The wheel of a glass-climbing robot turns a wiping ring and lets suction air through. The glass is z 0; radii are from the wheel's axis.

- Shaft: 8 mm round with four flats 6 mm across, from its end at z 9.5 up to z 18.8; M3 thread in the end. It turns in a 13.6 mm hole in the gearbox; a bearing starts at z 19.
- Wiping ring: upper face at z 10, bore radius 54, with 36 inward teeth, 4.8 mm wide, to radius 52.05 between z 4 and 9.5. Six spring hooks catch an edge at radius 58, z 12.
- Rubber seal: its foot needs a groove between radii 40 and 43, floor at z 12, 2 mm deep.
- Chassis floor at z 17. Nothing may come below z 4.
- Air goes on through a 21.8 mm hole, which should stay the narrowest place.

Peak torque is 2.4 N m, and the shaft pushes down with 39 N. It gets wet. 120,000 a year.

A wet, flat part with many details suits an ABS moulding parted in its web, with no slides.

The web is 2 mm thick, z 10 to 12, and runs out to radius 58, where the hooks catch it. A spigot of radius 51.8 centres the ring. Twelve lugs, 4.2 mm wide, drop between its teeth, so the ring goes on in any of 36 positions. Twelve ribs join the lugs to the hub and stiffen the web against the 39 N.

Between the ribs are twelve slots, each about 139 mm². Together they give 1,670 mm², over four times the 373 mm² of the inlet hole.

The hub is 13 mm across and rises to z 18.6, just short of the bearing. The shaft's flats press on the ABS with about 30 MPa at peak torque. This is the most loaded spot, so the square seat is 9 mm long. The screw's head sits in a well 7.6 mm wide, and the hub ends at z 4.8. Two low walls on top form the seal's groove.

The model, in FreeCAD:

```python
"""Wheel."""

import math
import FreeCAD as App
import Part
from FreeCAD import Vector

WALL = 2
RING_BORE_R = 54
WHEEL_R, WEB_Z, SPIGOT_R, WHEEL_RIBS, HUB_D = 58, 12, 51.8, 12, 13
SKIRT_Z, HUB_Z, SCREW_WELL_D = 6, (4.8, 18.6), 7.6
SEAL_R = (40, 43)
LOWER_BEARING = (8, 16, 5)
SHAFT_Z = (9.5, 44.4)
WHEEL_SQUARE = 6
SLIP = 0.12
LEAD_IN = 0.4


def lean(height, angle):
    return abs(height) * math.tan(math.radians(angle))


def oblong(x0, x1, y0, y1, r):
    return [(x0 + r, y0 + r, r), (x1 - r, y0 + r, r), (x1 - r, y1 - r, r), (x0 + r, y1 - r, r)]


def outline(plan, grow=0.0, z=0.0):
    """A wire drawn tightly around the plan's circles (x, y, radius)."""
    circles = [(Vector(x, y, z), r + grow) for x, y, r in plan]
    normals = []
    for (a, ra), (b, rb) in zip(circles, circles[1:] + circles[:1]):
        way = b - a
        normals.append(math.atan2(way.y, way.x) - math.acos((ra - rb) / way.Length))

    def on(k, angle):
        centre, r = circles[k]
        return centre + Vector(r * math.cos(angle), r * math.sin(angle), 0)

    edges = []
    for k in range(len(circles)):
        start, end = normals[k - 1], normals[k]
        sweep = (end - start) % math.tau
        edges.append(Part.Arc(on(k, start), on(k, start + sweep / 2), on(k, end)).toShape())
        edges.append(Part.LineSegment(on(k, end), on((k + 1) % len(circles), end)).toShape())
    return Part.Wire(edges)


def drafted(plan, root, tip, grow, angle):
    """A prism that narrows from its root to its tip."""
    rows = [(grow, root), (grow - lean(tip - root, angle), tip)]
    return Part.makeLoft([outline(plan, more, z) for more, z in rows], True, True)


def flat(plan, z0, z1):
    return Part.Face(outline(plan, 0, z0)).extrude(Vector(0, 0, z1 - z0))


def rib(a, b, root, tip, t):
    """A rib from a to b, t thick at its tip."""
    return drafted([(*a, t / 2), (*b, t / 2)], root, tip, lean(tip - root, 0.55), 0.55)


def profile(points):
    """A face in the XZ plane from corners (x, z) or (x, z, radius)."""
    corners = [Vector(p[0], 0, p[1]) for p in points]
    runs, arcs = [], []
    for k, p in enumerate(points):
        c = corners[k]
        if len(p) == 2:
            runs.append((c, c))
            arcs.append(None)
            continue
        r = p[2]
        u = (corners[k - 1] - c).normalize()
        v = (corners[(k + 1) % len(corners)] - c).normalize()
        half = u.getAngle(v) / 2
        start, end = c + u * (r / math.tan(half)), c + v * (r / math.tan(half))
        middle = c + (u + v).normalize() * (r / math.sin(half) - r)
        runs.append((start, end))
        arcs.append(Part.Arc(start, middle, end).toShape())
    edges = []
    for k, arc in enumerate(arcs):
        if arc:
            edges.append(arc)
        edges.append(Part.LineSegment(runs[k][1], runs[(k + 1) % len(runs)][0]).toShape())
    return Part.Face(Part.Wire(edges))


def turned(points):
    """A solid of revolution from corners (r, z)."""
    return profile(points).revolve(Vector(0, 0, 0), Vector(0, 0, 1), 360)


def around(count, shape, start=0.0):
    return [shape.rotated(Vector(0, 0, 0), Vector(0, 0, 1), start + 360 * k / count) for k in range(count)]


def square(across, z):
    h = across / 2
    return Part.makePolygon([Vector(-h, -h, z), Vector(h, -h, z), Vector(h, h, z), Vector(-h, h, z), Vector(-h, -h, z)])


def square_bore(across, mouth, floor):
    """The seat for a square on the output shaft, with its lead-in."""
    r = (LOWER_BEARING[0] + SLIP) / 2
    rows = [(LEAD_IN + 0.1, mouth + 0.1), (0, mouth - LEAD_IN), (0, floor)]
    flats = Part.makeLoft([square(across + SLIP + 2 * more, z) for more, z in rows], True, True)
    return flats.common(turned([(0, rows[0][1]), *((r + more / 2, z) for more, z in rows), (0, floor)]))


HUB_SEAT_Z = SHAFT_Z[0] - WALL

under, (groove_in, groove_out), (hub_low, hub_high), well = WEB_Z - WALL, SEAL_R, HUB_Z, SCREW_WELL_D / 2

# The screw's head is sunk in the hub, and the hub stands clear of the cloth ring's face
wheel = turned([(0, HUB_SEAT_Z), (well, HUB_SEAT_Z), (well + 0.1, hub_low), (HUB_D / 2 - 0.1, hub_low, 0.6), (HUB_D / 2, under, 0.6), (SPIGOT_R - 1.6, under),
                (SPIGOT_R - 1.5, SKIRT_Z), (SPIGOT_R - 0.5, SKIRT_Z), (SPIGOT_R - 0.1, SKIRT_Z + 0.5), (SPIGOT_R, under), (WHEEL_R - 0.4, under), (WHEEL_R, under + 0.4), (WHEEL_R, WEB_Z),
                (groove_out + 1.2, WEB_Z), (groove_out + 1.2, WEB_Z + 2), (groove_out, WEB_Z + 2), (groove_out, WEB_Z), (groove_in, WEB_Z), (groove_in, WEB_Z + 2),
                (groove_in - 1.4, WEB_Z + 2), (groove_in - 1.4, WEB_Z), (HUB_D / 2, WEB_Z, 0.6), (HUB_D / 2 - 0.1, hub_high, 0.4), (0, hub_high)])
# Ribs, which end as drive lugs between the cloth ring's teeth
wheel = wheel.fuse(around(WHEEL_RIBS, rib((HUB_D / 2 - 0.8, 0), (SPIGOT_R - 1, 0), under + 0.5, SKIRT_Z + 0.6, 1.2))).removeSplitter()
wheel = wheel.fuse(around(WHEEL_RIBS, drafted(oblong(SPIGOT_R - 1, RING_BORE_R - 0.25, -2.1, 2.1, 0.6), under + 0.5, SKIRT_Z + 0.6, 0, 2))).removeSplitter()
wheel = wheel.cut(around(WHEEL_RIBS, flat([(14, 0, 2), (27, 0, 5)], under - 1, WEB_Z + 1), 180 / WHEEL_RIBS))
wheel = wheel.cut([square_bore(WHEEL_SQUARE, hub_high, SHAFT_Z[0]), Part.makeCylinder(3.4 / 2, SHAFT_Z[0] + 1)])

result = wheel.removeSplitter()
Part.show(result)
```
